Behind the lamp drawer of a gel imager, a wall must keep spilt buffer and fingers away from the mains parts. Depths are measured back from the closed drawer's rear face, heights from the base's underside.

- It closes the space between side walls 353.6 mm apart, a floor at 1.2 mm and a deck whose underside is at 85.8 mm. The floor's corners have 1.5 mm inside radius.
- Drawer slides at 135 mm either side end 23.5 mm back; their tops are 13.9 mm up.
- The rear panel's inner face is 53.3 mm back. A power supply stands 33 mm forward from it, between 18 and 69 mm height.
- At 34 mm height, seen from the drawer, it carries a socket (body 14 high, 28 wide) 4 mm left of centre, an interlock switch (12 high, 18 wide) 24 mm right, and a 40 N magnet 30 mm left, 4.5 mm high, that the drawer touches.
- Cooling air passes to two drawer ports, 36 x 21 mm, 136 mm either side at the same height.
- It needs an earth point.
- A 50 ml spill may spread over the bay's floor, 353 x 250 mm. Yearly need: 300.

Slides and electrics want the same depth, and that gives this wall its shape. A straight wall behind the slides would leave 27.6 mm for a supply that needs 33. So the wall steps: its foot stands 1 mm behind the slides, then it runs 20 mm forward, 1.6 mm above them, and rises 4.5 mm behind the drawer. That leaves 47.6 mm for the electrics. The step's top, at 16.7 mm height, passes 1.3 mm under the supply.

It is DC01 steel, 1.21 mm, laser-cut with two bends, which suits 300 a year. Two 12 mm tabs below and two above place it in slots of floor and deck before it is welded in. Its lower corners are rounded 1.5 mm to sit in the base's bends.

Each air port is four slots of 36 x 4 mm, since one open port would let a finger through to the mains side. The lowest slot starts 22.5 mm above the floor. A spill of 50 ml over some 353 x 250 mm stands only 0.6 mm deep. The wall's foot stands in it, though, so its weld must run unbroken along the floor, tabs included, and round both lower corners. It goes on the rear side, since a bead in front would foul the slides, 1 mm away.

Socket and switch snap into plain rectangular holes. The magnet gets a clinch nut, and the earth point a clinched stud.

The model, in OpenSCAD:

```openscad
// Bulkhead. Parts the electrics from the dark, wet side; it steps back over the slides.
// x runs forward, with the closed drawer's rear face at x = -97.5; the base's underside is at z = 10.

$fn = 96;
eps = 0.01;

T = 1.21;
BEND = 1.5;
M4_CLINCH = 5.4;
VENT = [36, 4];
SIDES = [-1, 1];
REAR = -152;
HALF = 178;  // width
FLOOR = 10;
DECK = 97;
BULKHEAD = -102;
BULKHEAD_STEP = [-122, 25.5];
TAB = 12;
TAB_Y = 100;
PORT_Y = 136;
PORT_Z = 44;
PORT_PITCH = 5.5;
SWITCH_HOLE = [12, 18];  // height, width
DOCK_HOLE = [14, 28];

// Places on the wall: y, z
CATCH = [-30, PORT_Z];
SWITCH = [24, PORT_Z];
SOCKET = [-4, PORT_Z];
EARTH_STUD = [100, 84];

y = HALF - T;
low = FLOOR + T;
high = DECK - T;

function arc(centre, r, from, to, steps = $fn / 4) =
    [for (i = [0:steps])
        let (a = from + (to - from) * i / steps)
        centre + r * [cos(a), sin(a)]];

// Section of the bent sheet: x, z
module folded() {
    x = BULKHEAD_STEP.x;
    z = BULKHEAD_STEP.y;
    lower = [x + BEND, z - BEND];
    upper = [BULKHEAD - T - BEND, z + T + BEND];
    polygon(concat(
        [[x, FLOOR]],
        arc(lower, BEND, 180, 90),
        arc(upper, BEND + T, 270, 360),
        [[BULKHEAD, DECK], [BULKHEAD - T, DECK]],
        arc(upper, BEND, 360, 270),
        arc(lower, BEND + T, 90, 180),
        [[x - T, FLOOR]]
    ));
}

// Front view of the wall with its tabs: y, z
module outline() {
    hull() {
        for (s = SIDES)
            translate([s * (y - BEND), low + BEND]) circle(BEND);
        translate([-y, high - 1]) square([2 * y, 1]);
    }
    for (s = SIDES)
        translate([s * TAB_Y, 0]) square([TAB, 2 * (DECK + 1)], center = true);
}

module slot(size) {
    hull()
        for (s = SIDES)
            translate([s * (size.x - size.y) / 2, 0]) circle(d = size.y);
}

// Everything cut through the upper wall: y, z
module openings() {
    for (s = SIDES, i = [-1.5:1.5])
        translate([s * PORT_Y, PORT_Z + i * PORT_PITCH]) slot(VENT);
    for (hole = [[SWITCH, SWITCH_HOLE], [SOCKET, DOCK_HOLE]])
        translate(hole[0]) square([hole[1].y, hole[1].x], center = true);
    translate(CATCH) circle(d = M4_CLINCH);
    translate(EARTH_STUD) circle(d = 4);
}

difference() {
    intersection() {
        rotate([90, 0, 0])
            linear_extrude(2 * HALF, center = true) folded();
        translate([REAR, 0, 0]) rotate([90, 0, 90])
            linear_extrude(-REAR) outline();
    }
    translate([BULKHEAD - T - eps, 0, 0]) rotate([90, 0, 90])
        linear_extrude(T + 2 * eps) openings();
}
```
